A mobile robot's welded frame stands on four castors. This member runs fore and aft along one side and ties the two castors of that side to the rest of the frame. Measure along it from its middle.

- Castor pads, 90 mm long, are welded beneath it at +-225 mm.
- Cross tubes, 25 mm wide, lie on top of it at +-115 mm.
- Battery trays are welded on top between 134 and 301 mm, at both ends, and bumper brackets, 40 mm wide, to its outer side at +-225 mm.
- Plates that take the bumper's push are welded beneath it between 272 and 305 mm, at both ends.
- The bumper beams' rear faces stand at +-309 mm; stay clear of them.
- A drive wheel's outer face is 35 mm from the member's centreline. The wheel must draw 21 mm toward it to leave its axle.
- Worst load: 790 N upward at one castor, whose wheel trails up to 30 mm from the pad's middle.
- Indoor use; 120 a year.

The load is small, and nearly everything that touches this member is welded to it. So I want flat faces, easy welding and no machining. Square tube in S235, sawn to length, gives that; the whole weldment is coated later.

The wheel sets the width. It needs 21 mm of the 35 mm, so half the tube may be at most 14 mm. A 25 mm tube takes 12.5 mm and leaves 1.5 mm.

The castor's 790 N can act 140 mm from the cross tube, which makes 111 N m. A 25 x 25 x 2 mm section has a modulus of about 1,230 mm3, so the stress is 90 MPa against a yield of 235 MPa. The 2 mm wall also welds without burning through easily.

At 610 mm long it covers the bumper plates and ends 4 mm short of each beam. It has no holes, which would only weaken it, and one part serves both sides.

The model, in CadQuery:

```python
"""Side rail."""

import cadquery as cq

TUBE, TUBE_WALL, TUBE_R = 25, 2, 3  # square steel tube of frame and posts
RAIL_LEN = 610


def square_tube(length):
    bore = TUBE - 2 * TUBE_WALL
    outer = cq.Workplane("YZ").rect(TUBE, TUBE).extrude(length / 2, both=True).edges("|X").fillet(TUBE_R)
    inner = cq.Workplane("YZ").rect(bore, bore).extrude(length / 2, both=True).edges("|X").fillet(TUBE_R - TUBE_WALL)
    return outer.cut(inner)


result = square_tube(RAIL_LEN)
```
